Make the piece between a robot's last gear and the customer's tool. Datum: the gear's output face, z toward the tool.

Gear side: a recess 105 mm across and 6 mm deep, twelve M10 threads on a 148 circle, and a 10 mm locating pin on the same circle. Tool side: a face at z 40 to the ISO 9409-1 pattern, with a 125 H7 pilot and twelve places on a 200 circle, one a 12 H7 pin hole and the rest M12. A fixed gauge looks inward at z 15 from a seat at radius 159. Its sprung pin needs a small notch in a rim 41 mm below that seat.

The load is 360 kg, 300 mm ahead and 350 mm off axis, and the drive peaks at 4.5 kNm. Tools are changed often. 400 a year.

Tools will be bolted on and off for years, so threads and pilot are cut in 42CrMo4, left bare. The piece is round, so it is turned, then drilled, reamed and tapped from both sides.

It is 45 mm thick in all: 40 to the tool face and a 5 mm spigot in the gear's 6 mm recess, which therefore can't bottom. The tool pilot is 12 mm deep.

Twelve M10 screws hold it by friction: 12 × 45 kN × 0.12 × 0.074 m = 4.8 kNm, just above the drive's 4.5. The pin only sets the angle. Their heads sit in counterbores 14 mm deep, between the pilot and the tool's threads.

The gauge fixes the rim's radius at 159 − 41 = 118 mm, where a drill point makes the notch. The last 7 mm toward the tool widen to 264 mm.

The model, in CadQuery:

```python
"""Tool flange. Here z = 0 is the spigot's end, so the gear's output face lies at z = 5 and the tool face at z = 45."""

import math
import cadquery as cq


def polar(radius, angle):
    return radius * math.cos(math.radians(angle)), radius * math.sin(math.radians(angle))


def circle_of(radius, count, first=0):
    return [polar(radius, first + 360 * k / count) for k in range(count)]


PITCH = {12: 1.75}
CLEAR = {10: 11}
PILOT_PLAY = 0.06
REAM_LEAD_IN = 0.5
TURNED_EDGE = 0.6
PILOT = 105
OUTPUT_CIRCLE = 74
DOWEL = (10, 30)
NOTCH = (8, 3)
TOOL_RIM = 118
FLANGE_T, FLANGE_CIRCLE, FLANGE_SINK = 45, circle_of(100, 12, 90), 14


def turned(profile):
    """Revolves a profile of (radius, height) about the z axis."""
    return cq.Workplane("XZ").polyline(profile).close().revolve(360, (0, 0, 0), (0, 1, 0))


def drill(profile, at, way):
    """A turned tool that enters at a point and goes in along way."""
    return turned(profile).val().moved(cq.Plane(origin=at, normal=way).location)


def reamed(d, depth):
    r = d / 2
    return [(0, -0.5), (r + REAM_LEAD_IN + 0.5, -0.5), (r, REAM_LEAD_IN), (r, depth), (0, depth + 0.6 * r)]


def tapped(size, length):
    """Tapped hole for a screw that goes in by length."""
    thread = length + 1.5 * PITCH[size]
    depth = thread + 2 * PITCH[size]
    r = round(size - PITCH[size] + 0.001, 1) / 2
    return [(0, -0.5), (size / 2, -0.5), (size / 2, thread), (r, thread), (r, depth), (0, depth + 0.6 * r)]


edge = TURNED_EDGE
spigot = (PILOT - PILOT_PLAY) / 2

piece = turned([
    # outside
    (spigot - edge, 0), (spigot, edge), (spigot, 5),
    (TOOL_RIM - edge, 5), (TOOL_RIM, 5 + edge), (TOOL_RIM, FLANGE_T - 7),
    (132 - edge, FLANGE_T - 7), (132, FLANGE_T - 7 + edge), (132, FLANGE_T - edge), (132 - edge, FLANGE_T),
    # inside
    (62.5 + edge, FLANGE_T), (62.5, FLANGE_T - edge), (62.5, FLANGE_T - 12),
    (25 + edge, FLANGE_T - 12), (25, FLANGE_T - 12 - edge), (25, edge), (25 + edge, 0),
])

# output screws
piece = (
    piece.faces(">Z").workplane(origin=(0, 0, FLANGE_T))
    .polarArray(OUTPUT_CIRCLE, 15, 360, 12)
    .cboreHole(CLEAR[10], 17.5, FLANGE_SINK)
)

# tool face: one dowel hole and eleven tapped holes
piece = piece.cut(drill(reamed(12, 16), (*FLANGE_CIRCLE[0], FLANGE_T), (0, 0, -1)))
for x, y in FLANGE_CIRCLE[1:]:
    piece = piece.cut(drill(tapped(12, 18), (x, y, FLANGE_T), (0, 0, -1)))

# dowel to the gear's output face
piece = piece.cut(drill(reamed(DOWEL[0], 20), (OUTPUT_CIRCLE, 0, 5), (0, 0, 1)))

# The point of a drill, under a cartridge's seat.
r = NOTCH[0] / 2
point = [(0, -0.5), (r, -0.5), (r, NOTCH[1] - 0.6 * r), (0, NOTCH[1])]
piece = piece.cut(drill(point, (-TOOL_RIM, 0, 20), (1, 0, 0)))

result = piece
```
